Engine vibration must not rattle the 0.8 mm circuit board of a model servo, so a soft pad presses it upwards against a ledge at its edges. The pad stands on a flat metal support 5.6 x 12.4 mm, 3.0 mm below the board, and a resistor 0.6 mm high on the board's underside lies above it. It has to stay on the support when the cover is taken off for service. The servo is made 5,000 times a year.

Foam takes up the tolerance in the gap and follows the resistor without loading it hard.

The pad is 4.0 mm thick when free. The 3.0 mm gap squeezes it by a quarter, and under the resistor, where 2.4 mm is left, by two fifths. It therefore presses everywhere, even if the gap comes out a few tenths large. Whether the foam keeps its spring over the years is to be tested.

At 5.2 x 3.6 mm it stays 0.2 mm inside the support's short side, so slight misplacement does no harm. The corners have a 1 mm radius.

It is cut from self-adhesive strip with a steel-rule die; the adhesive side goes on the support.

CAD program (CadQuery, mm):

```python
"""Board pad."""

import cadquery as cq

PAD_L, PAD_W, PAD_T, PAD_R = 5.2, 3.6, 4.0, 1.0  # drawn free; support and board squeeze it by a quarter, and by two fifths under the resistor

pad = (
    cq.Workplane("XY")
    .box(PAD_L, PAD_W, PAD_T, centered=(True, True, False))
    .edges("|Z")
    .fillet(PAD_R)
)

result = pad
```
